- Links a robot's shoulder and elbow; parallel axes 455 mm apart.
- Datum: lower axis and middle plane; y positive to the far side, z toward the elbow.
- Lower end: turns in a 126 mm wide fork. Far side: reducer pack, 138 mm diameter, seat y = 40, twelve M6 on 125. Its 80 mm square motor reaches y = −88. Near side: bearing journal, flange 126 mm, seat y = −51, six M4 on 115.
- Upper end: elbow reducer output, 62 mm, face y = 88, eight M6 on 46, 6 mm dowel at (x, z) = (25, 455). Its housing turns inside the arm: 107 mm across to y = 66, screw heads included, and 86 mm to y = 84. 102 mm cap at y = 107, four M3 on 92.
- Separate near cheek: joint y = −47 above z = 179; M8 at (x, z) = (9, 196), (−61, 196), (18, 313), (−60, 294); 6 mm dowel at (−60, 222).
- The elbow is 123 mm wide.
- An 18 mm harness runs inside, reachable behind the motor.
- Peaks: 459 N m below, 178 N m above. IP67.
- 400 yearly; tooling €12,500.

The arm has to be a closed hollow that holds a motor, passes a harness and stays stiff. I cast it in sand from A356, heat treated to T6. A core forms the hollow, and a pattern fits the tooling money.

The walls are 6 mm. At the waist the section is about 96 mm deep, and 459 N m bends it with less than 10 N/mm². Stiffness and sound casting set the wall. Two cross ribs, 5 mm thick and 10 mm deep, keep the box from going out of shape.

The lower end is a drum with 152 mm of room inside. Its reducer and journal seats are bored on one axis. At the top, an 8 mm web takes the elbow's output screws.

The harness leaves through a 44 × 66 mm window in the cheek joint. A second window, 66 × 62 mm, opens the back behind the motor and has a recessed land for a sealed cover.

CAD program (CadQuery, mm):

```python
"""Upper arm."""

import math
import cadquery as cq

PITCH = {3: 0.5, 4: 0.7, 6: 1, 8: 1.25}
CLEAR = {6: 6.6}
LEAD_IN = 0.5
SLIP = 0.04
TIGHT = 0.02
SQUEEZED = 0.4


def to_near(x, y, z):
    return cq.Plane(cq.Vector(x, y, z), xDir=(1, 0, 0), normal=(0, -1, 0)).location


def to_far(x, y, z):
    return cq.Plane(cq.Vector(x, y, z), xDir=(1, 0, 0), normal=(0, 1, 0)).location


def up(z):
    return cq.Location(cq.Vector(0, 0, z))


def ring_of(circle, count, start=0.0):
    return [(circle / 2 * math.cos(a), circle / 2 * math.sin(a)) for a in (math.radians(start + 360 * k / count) for k in range(count))]


def both_sides(spots):
    return [(side * x, y) for x, y in spots for side in (1, -1)]


ARM_LENGTH = 455
J2_FLANGE = (138, 14)  # diameter, thickness
J2_LENGTH = 45
J3_LENGTH = 38
J3_OUTPUT = 62
J3_PIN = (25, 6)  # radius and diameter of the dowel in the output
PILOT = 3
J2_IDLER_FLANGE = (126, 51, 57)  # diameter, from, to
CAP, CAP_THICK, CAP_OPENING, CAP_CIRCLE = 102, 4, 82, 92
NOTCH, NOTCH_DEEP = 4, 4  # zero marks
J2_OUT = 97  # output face of the reducer
J2_ADAPTER = 12
KEY_HOLE = 10  # under the cap: the way to the screw in the elbow motor's shaft
DOWEL = 6
DOWEL_LENGTH = 16
ARM_ROWS = [
    (15, -81, 79, 54, 54, 0.6, 3, 9, 6), (45, -80, 72, 54, 53, 0.6, 3, 9, 6), (80, -78, 55.5, 53.5, 52, 0.6, 3, 9, 6),
    (118, -76, 39, 54, 54, 0.6, 3.3, 9, 6), (160, -74.5, 27, 57, 59, 0.6, 3.6, 9.5, 6), (203, -74, 22, 63, 67, 0.6, 4, 10, 6),
    (242, -74, 21.5, 71.5, 76.5, 0.6, 4.3, 10.5, 6), (275, -74.5, 25.5, 81, 85.5, 0.7, 4.6, 11, 6), (310, -75, 32.5, 91, 95, 0.8, 5, 11.5, 6.5),
    (362, -75, 45.5, 101, 105, 1, 5.5, 12.5, 7), (413, -73, 61.5, 103.5, 107, 1.2, 5.5, 13, 7.5), (440, -71, 68.3, 103.5, 107, 1.2, 5.5, 13, 7.5),
    (ARM_LENGTH, -70, 70, 103.5, 107, 1.2, 5.5, 13, 7.5)]
ARM_WALL, ARM_FAR = 6, 107
DRUM_R, DRUM_CREASE, DRUM_HALF, DRUM_ROOM, DRUM_BLEND = 82.3, 85.5, 62.3, 76, 6
ARM_FORK_HALF = 62.3
SADDLE = [(75, 274, 303), (33, 301, 329), (12, 311, 338), (-15, 313, 333), (-50, 299, 317), (-95, 272, 293)]  # x, height in the middle and 45 aside
ARM_JOINT = -47
ARM_STEP = 179
ARM_WINDOW = -26, 250, 44, 66  # x, z, width, height
ARM_RIBS, RIB, RIB_DEEP = (115, 165), 5, 10
J3_OUT = 88
BACK_LEAN = math.radians(3)
BACK = cq.Plane(cq.Vector(-78.2, 0, 76), xDir=(0, -1, 0), normal=(-math.cos(BACK_LEAN), 0, math.sin(BACK_LEAN))).location  # on the crease of the arm's back, over the J2 drum
BACK_COVER, BACK_CORNER, BACK_THICK, BACK_FALL, BACK_GAP = (88, 78), 5, 5.6, 2.8, 0.3  # it is flush with the skin, and falls from the crease to its edges
BACK_WINDOW, BACK_LAND, BACK_BOSS = (66, 62), 11, (9, 17)  # the depth of the land's inside; diameter and depth of a boss
BACK_SPOTS = both_sides([(39, 33 * k) for k in (-1, 0, 1)])
J2 = to_far(0, J2_OUT - J2_LENGTH, 0)
J2_IDLE = to_near(0, 0, 0)
ARM_CAP = to_far(0, ARM_FAR, ARM_LENGTH)
ARM_DOWEL = (-60, 222)
ARM_LOW_BOLTS = [(9, 196), (-61, 196)]
ARM_HIGH_BOLTS = [(18, 313), (-60, 294)]
J3_ZERO = to_far(0, J3_OUT - J3_LENGTH, ARM_LENGTH)
J3_WALL = 8
ARM_MARK = to_near(66, ARM_FORK_HALF, ARM_LENGTH)  # of J3


def rods(place, spots, d, low, high):
    return cq.Workplane(cq.Plane(place * up(low))).pushPoints(spots).circle(d / 2).extrude(high - low)


def rod(place, d, low, high):
    return rods(place, [(0, 0)], d, low, high)


def slab(x=(-700, 700), y=(-700, 700), z=(-700, 700)):
    return cq.Workplane().box(x[1] - x[0], y[1] - y[0], z[1] - z[0], centered=False).translate((x[0], y[0], z[0]))


def window(x, y, width, height, radius):
    return cq.Sketch().push([(x, y)]).rect(width, height).reset().vertices().fillet(radius)


def prism(place, outline, low, high):
    return cq.Workplane(cq.Plane(place * up(low))).placeSketch(outline).extrude(high - low)


def turned(place, profile):
    """A profile of (r, z) revolved about z."""
    solid = cq.Workplane("XZ").polyline(profile).close().revolve(360, (0, 0, 0), (0, 1, 0))
    return cq.Workplane(obj=solid.val().moved(place))


def tapped(place, spots, d, length, grip):
    """Holes for screws whose heads bear on the plane of place. grip: from there to the tapped piece."""
    tap_depth = length - grip + 2.5 * PITCH[d]
    drill_depth = tap_depth + 1.7 * PITCH[d]
    return (
        cq.Workplane(cq.Plane(place * up(0.1 - grip)))
        .pushPoints(spots).circle(d / 2).extrude(-tap_depth - 0.1)
        .pushPoints(spots).circle((d - PITCH[d]) / 2).extrude(-drill_depth - 0.1)
    )


def bore(place, steps, above=0.1):
    """A stepped bore below the plane of place: (diameter, depth) from the mouth inward, each step with a lead-in."""
    mouth, top = steps[0][0] / 2 + LEAD_IN, 0
    profile = [(0, above), (mouth, above)]
    for d, depth in steps:
        profile += [(d / 2 + LEAD_IN, -top), (d / 2, -top - LEAD_IN), (d / 2, -depth)]
        top = depth
    return turned(place, [*profile, (0, -top)])


def zero_mark(place):
    return rod(place, NOTCH, -NOTCH_DEEP, 1)


def bow(p, q, a, b):
    """An arc from p, heading a, to q, heading b."""
    reach = math.dist(p, q) / 3 / math.cos((b - a) / 4) ** 2
    points = [p, (p[0] + reach * math.cos(a), p[1] + reach * math.sin(a)), (q[0] - reach * math.cos(b), q[1] - reach * math.sin(b)), q]
    return cq.Edge.makeBezier([cq.Vector(x, y, 0) for x, y in points])


def quarter(r, half, crown, bulge, corner_x, corner_y):
    """Face, corner and side of a quarter section. The face leaves the parting line flat from a crease."""
    face, side = math.atan2(bulge, half - corner_y), 2 * math.atan2(crown, r - corner_x)
    points = [(r, 0), (r - bulge, half - corner_y), (r - corner_x, half - crown), (0, half)]
    ways = [math.pi / 2 + face, math.pi / 2 + face, math.pi - side, math.pi]
    return [bow(*points[k:k + 2], *ways[k:k + 2]) for k in range(3)]


def cross_section(row):
    at, back, front, near, far = row[:5]
    r = (front - back) / 2
    halves = []
    for half in (far, near):
        edges = quarter(r, half, *row[5:])
        halves.append(edges + [e.mirror("YZ") for e in edges[::-1]])
    wire = cq.Wire.assembleEdges(halves[0] + [e.mirror("XZ") for e in halves[1][::-1]])
    return wire.moved(cq.Location(cq.Vector(back + r, 0, at)))


def even(rows, count):
    """Rows at even steps, on curves that pass through the given ones and never overshoot them."""
    steps = [math.hypot(b[0] - a[0], max(abs(v - u) for u, v in zip(a[1:5], b[1:5]))) for a, b in zip(rows, rows[1:])]
    rates = [[(v - u) / h for u, v in zip(a, b)] for a, b, h in zip(rows, rows[1:], steps)]
    slopes = [rates[0], *([2 * p * q / (p + q) if p * q > 0 else 0 for p, q in zip(a, b)] for a, b in zip(rates, rates[1:])), rates[-1]]
    out = []
    for i in range(count):
        s, k = i * sum(steps) / (count - 1), 0
        while k < len(steps) - 1 and s > steps[k]:
            s, k = s - steps[k], k + 1
        t, h = s / steps[k], steps[k]
        out.append([(1 + 2 * t) * (1 - t) ** 2 * a + t * (1 - t) ** 2 * h * p + t * t * (3 - 2 * t) * b + t * t * (t - 1) * h * q for a, b, p, q in zip(rows[k], rows[k + 1], slopes[k], slopes[k + 1])])
    return out


def inside(rows, wall):
    """The rows of the room behind a wall."""
    out = []
    for k, row in enumerate(rows):
        a, b = rows[max(k - 1, 0)], rows[k + 1] if k + 1 < len(rows) else None
        back, front, near, far = (wall * min(math.hypot(1, (b[i] - a[i]) / (b[0] - a[0])), 1.5) if b else wall for i in range(1, 5))
        crown = row[5] * (1 - 2 * wall / (row[2] - row[1]))
        bulge, x, y = row[6:]
        corner = (bulge * (1 - wall / row[3]), max(x - 0.6 * wall, bulge + 2.5), max(y - 0.6 * wall, crown + 2.5))
        out.append((row[0], row[1] + back, row[2] - front, row[3] - near, row[4] - far, crown, *corner))
    return out


def arm_skin(wall=0.0):
    """A skin lofted through rows and closed by a barrel about y at the last one; with wall, the room inside it."""
    rows = even(ARM_ROWS, 20)
    if wall:
        rows = inside(rows, wall)
    at, back, front, near, far = rows[-1][:5]
    far_edges, near_edges = (quarter((front - back) / 2, half, *rows[-1][5:]) for half in (far, near))
    middle = cq.Edge.makeLine(cq.Vector(0, far, 0), cq.Vector(0, -near, 0))
    end = cq.Wire.assembleEdges([*far_edges, middle, *(e.mirror("XZ") for e in near_edges)])
    centre = cq.Vector((back + front) / 2, 0, at)
    barrel = cq.Solid.revolve(end.moved(cq.Location(centre)), [], 180.0, centre, centre + cq.Vector(0, -1, 0))
    return cq.Workplane(obj=cq.Solid.makeLoft([cross_section(row) for row in rows])).union(barrel)


def arm_gap(wall=0.0):
    """The gap between the arm's cheeks, over a saddle that the elbow clears at both ends of J3."""
    sections = []
    for x, middle, aside in SADDLE:
        half = [(45 + wall * 0.7, aside - wall * 0.8), (63 + wall, 368 - wall * 0.3), (70 + wall, 420)]
        points = [*((-y, z) for y, z in half[::-1]), (0, middle - wall * 1.15), *half]
        bowl = cq.Edge.makeSpline([cq.Vector(x, y, z) for y, z in points], parameters=[-3.6, -2.2, -1.2, 0, 1.2, 2.2, 3.6])
        top = cq.Wire.makePolygon([bowl.endPoint(), cq.Vector(x, 70 + wall, 560), cq.Vector(x, -70 - wall, 560), bowl.startPoint()])
        sections.append(cq.Wire.assembleEdges([bowl, *top.Edges()]))
    return cq.Workplane(obj=cq.Solid.makeLoft(sections)).intersect(slab(y=(-ARM_FORK_HALF - wall, ARM_FORK_HALF + wall)))


def arm_shape():
    # the joint's barrel, with draft from the crease in its middle
    drum = turned(J2_IDLE, [(0, -DRUM_HALF), (DRUM_R, -DRUM_HALF), (DRUM_CREASE, 0), (DRUM_R, DRUM_HALF), (0, DRUM_HALF)])
    # the blend runs where the skin leaves the drum
    return (
        arm_skin()
        .union(drum)
        .edges()
        .filter(lambda e: e.geomType() not in ("LINE", "CIRCLE") and e.BoundingBox().zmax < 100)
        .fillet(DRUM_BLEND)
    )


def arm_step(stock=0.0):
    return slab(y=(-200, ARM_JOINT - stock), z=(ARM_STEP + stock, 600))


def arm_bosses():
    """Metal round the bolts and the dowel of the removable cheek, out to the nearest wall."""
    spots = ARM_LOW_BOLTS + ARM_HIGH_BOLTS + [ARM_DOWEL]
    return [prism(to_near(0, ARM_JOINT, 0), window(x + math.copysign(10, x - ARM_WINDOW[0]), z, 20 + d, d, d / 2 - 0.5), -deep, high)
            for (x, z), d, deep, high in zip(spots, (19, 19, 19, 19, 14), (21, 21, 21, 21, 13), (60, 60, 60, 60, 40))]


def arm_room():
    """The hollow of drum, arm and far cheek, with two cross ribs"""
    room = (
        arm_skin(ARM_WALL)
        .cut(arm_gap(ARM_WALL))
        .cut(arm_step(-ARM_WALL - 1))
        .cut(slab(z=(ARM_LENGTH - 35, 600)))
        .cut(rod(to_far(0, 0, ARM_LENGTH), 122, 40, 120))
        .union(rod(J2_IDLE, 2 * DRUM_ROOM, -30, 45))
        .cut(rod(J2_IDLE, 2 * DRUM_ROOM + 4, -70, -23))
        .cut(rod(J2_IDLE, 2 * DRUM_ROOM + 4, 40, 70))
    )
    for z in ARM_RIBS:
        r = min(even(ARM_ROWS, 200), key=lambda row: abs(row[0] - z))
        opening = window((r[1] + r[2]) / 2, 0, r[2] - r[1] - 2 * (ARM_WALL + RIB_DEEP), 2 * (r[3] - ARM_WALL - RIB_DEEP), 15)
        room = room.cut(slab(z=(z, z + RIB)).cut(prism(up(z), opening, -1, RIB + 1)))
    for boss in arm_bosses():
        room = room.cut(boss)
    room = room.cut(prism(BACK, window(0, 0, 120, BACK_COVER[1] + 8, BACK_CORNER), -BACK_LAND, 0))
    for x, y in BACK_SPOTS:
        room = room.cut(prism(BACK, window(x + math.copysign(7, x), y, BACK_BOSS[0] + 14, BACK_BOSS[0], 4), -BACK_BOSS[1], 0))
    return (
        room
        .union(prism(to_near(0, ARM_JOINT, 0), window(*ARM_WINDOW, 12), -ARM_WALL - 3, 1))
        .union(prism(BACK, window(0, 0, *BACK_WINDOW, 2 * BACK_CORNER), -BACK_LAND - 1, 1))
    )


def back_outline(grow=0.0):
    return window(0, 0, BACK_COVER[0] + 2 * grow, BACK_COVER[1] + 2 * grow, BACK_CORNER + grow)


arm = arm_shape().cut(arm_step()).cut(arm_gap()).cut(arm_room())

# seats of the joints, and their zero marks
arm = (
    arm
    .cut(bore(to_far(0, DRUM_HALF, 0), [(J2_FLANGE[0] + SLIP, DRUM_HALF - (J2_OUT - J2_LENGTH - J2_ADAPTER)), (109, 42)]))
    .cut(bore(to_near(0, -DRUM_HALF, 0), [(J2_IDLER_FLANGE[0], DRUM_HALF - J2_IDLER_FLANGE[1]), (107, 24)]))
    .cut(bore(to_near(0, ARM_FORK_HALF, ARM_LENGTH), [(111, 6), (90, J3_OUT - PILOT - ARM_FORK_HALF), (J3_OUTPUT + SLIP, J3_OUT - ARM_FORK_HALF)]))
    .cut(bore(ARM_CAP, [(CAP + 0.6, CAP_THICK + SQUEEZED), (CAP_OPENING, 11)], 1))
    .cut(zero_mark(to_far(DRUM_R, DRUM_HALF, 0)))
    .cut(zero_mark(ARM_MARK))
)

# screws and dowels
arm = (
    arm
    .cut(tapped(J2 * up(J2_FLANGE[1]), ring_of(125, 12, 15), 6, 35, J2_FLANGE[1] + J2_ADAPTER))
    .cut(tapped(J2_IDLE * up(J2_IDLER_FLANGE[2]), ring_of(115, 6, 30), 4, 12, J2_IDLER_FLANGE[2] - J2_IDLER_FLANGE[1]))
    .cut(tapped(to_near(0, -55.5, 0), ARM_LOW_BOLTS, 8, 20, 55.5 + ARM_JOINT))
    .cut(tapped(to_near(0, -70, 0), ARM_HIGH_BOLTS, 8, 35, 70 + ARM_JOINT))
    .cut(tapped(ARM_CAP, ring_of(CAP_CIRCLE, 4, 45), 3, 10, CAP_THICK + SQUEEZED))
    .cut(rods(J3_ZERO * up(J3_LENGTH), ring_of(46, 8, 22.5), CLEAR[6], -0.1, J3_WALL + 0.1))
    .cut(rods(to_near(0, ARM_JOINT, 0), [ARM_DOWEL], DOWEL - TIGHT, -DOWEL_LENGTH / 2 - 1, 0))
    .cut(rod(ARM_CAP, KEY_HOLE, J3_OUT - ARM_FAR, 0))
    .cut(rods(J3_ZERO * up(J3_LENGTH), [(J3_PIN[0], 0)], J3_PIN[1] + SLIP, -0.1, J3_WALL + 0.1))
)

# seat of the back cover
arm = (
    arm
    .cut(prism(BACK, back_outline(BACK_GAP), -BACK_THICK - SQUEEZED, 2))
    .cut(tapped(BACK * up(-BACK_FALL), BACK_SPOTS, 3, 10, BACK_THICK + SQUEEZED - BACK_FALL))
)

result = arm
```
